A 2.1 kg steel counterweight runs up and down inside a coated aluminium box on a belt. One of these parts on each end must keep steel off the walls.

Datum: an inside corner of the box, p from the back wall and q from the side wall, in mm.
- Box: p 0 to 45.5, q 0 to 95, corner radius 3.
- A rail's boss fills p above 41.5 between q = 51 and 65, over the full height.
- Weight: p 1.15 to 40.15, q 1.5 to 93.5, with M3 threads in each end at (18.5, 18) and (18.5, 63).
- At both ends of its travel the weight, which is recessed there, passes a pulley that fills p above 34 from q = 80 to the wall.
- 575 mm of travel at 600 mm/s, dry, in a room.
- 400 a year.

The part must touch the walls before the weight does, and slide there dry. Acetal does both and doesn't scratch the coating. A flat outline is enough, so it is laser-cut from 3 mm sheet.

The plate is 44.3 × 93.8 mm, 0.6 mm clear of the box all round. The weight has 1.15 mm at the back and 1.5 mm at the sides, so the plastic always meets the wall first. The play also keeps it from jamming on small errors in a long extrusion.

One corner is cut away from p = 32.2 and q = 49 outward. That clears the rail's boss by 2 mm at its side and the pulley by almost 2 mm. A full rectangle would hit both.

Two 3.4 mm holes take M3 screws into the weight's end.

CAD program (build123d, mm):

```python
"""Glider. From the brief's datum, x = p - 153.5 and y = q - 58; z = 0 is the middle of the sheet's thickness."""

import math
from build123d import *

SIDE = 4
COLUMN_Y = (-62, 41)
BOX_X = (-153.5, -108)
RAIL_X = -105
HTD_20 = dict(r=20 * 3 / math.tau, w=9, land=0.4, back=0.8, face=10.3, flange=23, rim=1.2, bore=6, hub=(14, 5.5))
PULLEY_X = -108
GLIDER_T = 3
GLIDER_PLAY = 0.6
GLIDER_HOLES = [(-135, -40), (-135, 5)]
BELT_FRONT, BELT_REAR = (PULLEY_X + way * (HTD_20["r"] + HTD_20["back"]) for way in (1, -1))
CUT = Mode.SUBTRACT


def span(xs, ys, r=0, mode=Mode.ADD):
    """A rectangle between limits, in the open sketch."""
    with Locations((sum(xs) / 2, sum(ys) / 2)):
        size = abs(xs[1] - xs[0]), abs(ys[1] - ys[0])
        RectangleRounded(*size, r, mode=mode) if r else Rectangle(*size, mode=mode)


BOX_Y = (COLUMN_Y[0] + SIDE, COLUMN_Y[1] - SIDE)

with BuildPart() as glider:
    with BuildSketch(Plane.XY.offset(-GLIDER_T / 2)):
        span((BOX_X[0] + GLIDER_PLAY, BOX_X[1] - GLIDER_PLAY), (BOX_Y[0] + GLIDER_PLAY, BOX_Y[1] - GLIDER_PLAY), 3)
        span((BELT_REAR - 3, RAIL_X), (-9, COLUMN_Y[1] + 5), 2, CUT)
        with Locations(*GLIDER_HOLES):
            Circle(1.7, mode=CUT)
    extrude(amount=GLIDER_T)

result = glider.part
```
